- Keeps a small planet gear and its needle cage from rubbing on the walls of their carrier, in a servo gearmotor's fast stage. One sits at each end of the gear.
- On the gear's axis: a fixed pin of 10 mm diameter, and a needle cage of 13 mm outside and 10 mm width, which the washer must retain.
- The gear is 12.8 mm wide, with a recess 17.3 mm across and 0.5 mm deep in each face. The gap between the carrier's walls is 14 mm.
- Total end float wanted: 0.1 to 0.3 mm.
- The gear turns at up to 1,543 rpm on its pin. Its teeth are straight, so end thrust is slight.
- Oil-wetted throughout.
- 12,000 a year.

Each side has (14 - 12.8)/2 = 0.6 mm of gap plus 0.5 mm of recess, 1.1 mm in all. A 1 mm washer leaves 0.1 mm a side, so 0.2 mm of float in total, in the middle of the wanted range.

The outside is 17 mm and the bore 10.3 mm, which gives 0.3 mm of play in the recess and on the pin. Half the thickness stays in the recess, so grease holds the washer there while the gear is slid into place. The ring covers the 13 mm needle bore and stops the cage at both ends.

Rubbing speed at the rim is π x 0.017 x 1,543/60 = 1.4 m/s, so a hard surface is wanted. Spring steel strip comes hardened, flat and to thickness. At 12,000 a year, blanking gives the whole shape, with no heat treatment or grinding after it. The blanks are then tumbled until no burr is left, as a burr would score the rubbing faces and eat into the 0.1 mm a side.

CAD program (build123d, mm):

```python
"""First thrust washer."""

from build123d import *

LEAD_IN = 0.5  # usual chamfer
SUN_TEETH = 12
PLANET_TEETH = 30
RING_TEETH = SUN_TEETH + 2 * PLANET_TEETH
SHIFT = 0.5
SUN_TIP, SPLINE_TIP, RING_TIP, DEDENDUM = 0.9, 0.2, 0.7, 1.25  # in modules; the sun keeps a wide land, and the ring clears the planets' root fillets
NEEDLE_PLAY = 0.015  # pin h5, bore G6
WASHER_T, WASHER_PLAY, WASHER_RECESS, END_FLOAT = 1, 0.3, 0.5, 0.2
CHIP_ROOM = 1.2


class Stage:
    """The sizes of one planetary stage; its planets run in windows of the carrier's cage."""

    def __init__(self, module, backlash, lead_relief, neck_r, spline_bore, window_x, window, window_w, window_r, cage_d, front, back, sun_hole,
                 pin_d, pin_in, vent_d, needle_d, needles, needle_w, rows, washer_d, turn):
        self.module, self.backlash, self.lead_relief, self.neck_r, self.spline_bore = module, backlash, lead_relief, neck_r, spline_bore
        self.window_x, self.window, self.window_w, self.window_r = window_x, window, window_w, window_r
        self.cage_d, self.front, self.back, self.sun_hole = cage_d, front, back, sun_hole
        self.pin_d, self.pin_in, self.vent_d, self.washer_d = pin_d, pin_in, vent_d, washer_d
        self.needle_d, self.needles, self.needle_w, self.rows = needle_d, needles, needle_w, rows
        self.turn, self.sun_turn = turn, turn + 180 / SUN_TEETH
        self.orbit = module * (SUN_TEETH + PLANET_TEETH) / 2
        self.sun_d, self.spline_d = (module * (SUN_TEETH + 2 * (SHIFT + tip)) for tip in (SUN_TIP, SPLINE_TIP))  # the spline is the sun's teeth with their tips turned down
        self.neck_d = module * (SUN_TEETH + 2 * (SHIFT - DEDENDUM)) - 0.2
        self.planet_d, self.planet_w = module * (PLANET_TEETH - 2 * SHIFT + 2), window - 2 * (WASHER_T - WASHER_RECESS) - END_FLOAT
        self.planet_bore, self.recess_d = pin_d + 2 * needle_d + NEEDLE_PLAY, washer_d + WASHER_PLAY
        self.pin_head_d, self.pin_grip = pin_d + 1, pin_d / 400  # pressed into the cage at 0.6 of its yield
        self.pin_l, self.vent_r = pin_in + window + back - LEAD_IN, self.orbit + pin_d / 5
        self.ring_bore, self.chip_room_d = module * (RING_TEETH - 2 * (SHIFT + RING_TIP)), module * (RING_TEETH + 2 * (DEDENDUM - SHIFT)) + CHIP_ROOM
        self.window_floor = sun_hole / 5  # from the axis


OUT = Stage(module=1.25, backlash=0.04, lead_relief=0.013, neck_r=2.5, spline_bore=13.5, window_x=69, window=27, window_w=45, window_r=5, cage_d=80, front=10, back=7,
            sun_hole=20, pin_d=16, pin_in=8, vent_d=5, needle_d=3, needles=12, needle_w=12, rows=2, washer_d=27, turn=200)
FIRST = Stage(module=0.8, backlash=0.05, lead_relief=0, neck_r=1.5, spline_bore=8.5, window_x=146.5, window=14, window_w=29, window_r=3, cage_d=53, front=7.5, back=5,
              sun_hole=13, pin_d=10, pin_in=5.5, vent_d=3, needle_d=1.5, needles=12, needle_w=10, rows=1, washer_d=17, turn=OUT.sun_turn % (360 / SUN_TEETH))
stage = FIRST

with BuildPart() as washer:
    with BuildSketch():
        Circle(stage.washer_d / 2)
        Circle((stage.pin_d + WASHER_PLAY) / 2, mode=Mode.SUBTRACT)
    extrude(amount=WASHER_T)

result = washer.part
```
